Each drum of a small conveyor hangs between two end blocks. One cover design should close the inner face of all four. Positions are from the drum's nominal axis, with x toward the block's tail.

- Block: a round nose of 38 mm radius, and a tail 76 mm high that ends at x = 60. It has M5 threads at (-14, ±26) and (35, 0).
- Idle drum: a fixed 20 mm axle passes through and can be shifted from x = -14 to x = 12.
- Driven drum: a turning 25 mm shaft passes through. Its bearing, 47 mm outside, lies flush in the block. The cover keeps the outer ring in place and must not touch the inner one, which measures 28.6 mm over its shoulder.
- The end of the turning drum is 15 mm from the block's face.
- Only light side pull from the belt.
- 480 a year, in damp air.

One opening has to suit a sliding axle and a bearing. I mill a slot 30 mm wide whose end centres lie at x = -14 and 12. The axle can use its whole travel. At the driven end the slot clears the 28.6 mm inner ring by 0.7 mm a side, while the metal above and below it begins 15 mm off the axis and still covers the outer ring, whose face runs from about 20 to 23.5 mm.

The outline follows the block. The plate is 10 mm of 6061, which leaves 5 mm to the turning drum. Counterbores 5.5 mm deep sink the M5 heads below the face, so nothing stands out toward the drum, and 4.5 mm of metal is left under each head.

The outer edge on the drum's side is rounded to 2 mm. Outline, slot and counterbores are cut in one clamping, then the back is faced. Anodising protects the cover from damp.

The part in build123d (millimetres):

```python
"""Block cover."""

from collections import namedtuple
from build123d import *

POST_Y = 130
DRUM_Y = 70
BLOCK_R = 38
BLOCK_TAIL = POST_Y - DRUM_Y
COVER_T = 10
COVER_EDGE = 2
TAKE_UP = (-14, 12)
COVER_SLOT = 30  # clear of the bearings' inner rings
COVER_SCREWS = [(-14, -26), (-14, 26), (35, 0)]
UP = Vector(0, 0, 1)
DOWN = -UP
CLEARANCE = {3: 3.4, 4: 4.5, 5: 5.5, 6: 6.6, 8: 9, 12: 13.5}
SINK = {4: 9.2, 5: 11.4}  # for ISO 10642 heads
Bore = namedtuple("Bore", "at along d depth tap tap_depth sink reamed", defaults=(0, 0, 0, False))


def clear(at, along, size, wall, sunk=False):
    """A clearance hole for that screw."""
    return Bore(at, along, CLEARANCE[size], wall + 1, sink=SINK[size] if sunk else 0)


def block_outline():
    """Round nose about the drum's axis, square tail toward +x."""
    with BuildSketch() as outline:
        Circle(BLOCK_R)
        Rectangle(BLOCK_TAIL, 2 * BLOCK_R, align=(Align.MIN, Align.CENTER))
    return outline.sketch


def take_up_slot(width):
    with BuildSketch() as slot:
        with Locations((sum(TAKE_UP) / 2, 0)):
            SlotCenterToCenter(TAKE_UP[1] - TAKE_UP[0], width)
    return slot.sketch


COVER_HOLES = [clear((x, y, COVER_T), DOWN, 5, COVER_T) for x, y in COVER_SCREWS]
COVER_COUNTERBORE = (10, 5.5)

with BuildPart() as cover:
    extrude(block_outline(), amount=COVER_T)
    fillet(cover.edges().group_by(Axis.Z)[-1], COVER_EDGE)
    extrude(take_up_slot(COVER_SLOT), amount=COVER_T, mode=Mode.SUBTRACT)
    with Locations([hole.at for hole in COVER_HOLES]):
        CounterBoreHole(CLEARANCE[5] / 2, COVER_COUNTERBORE[0] / 2, COVER_COUNTERBORE[1])

result = cover.part
```
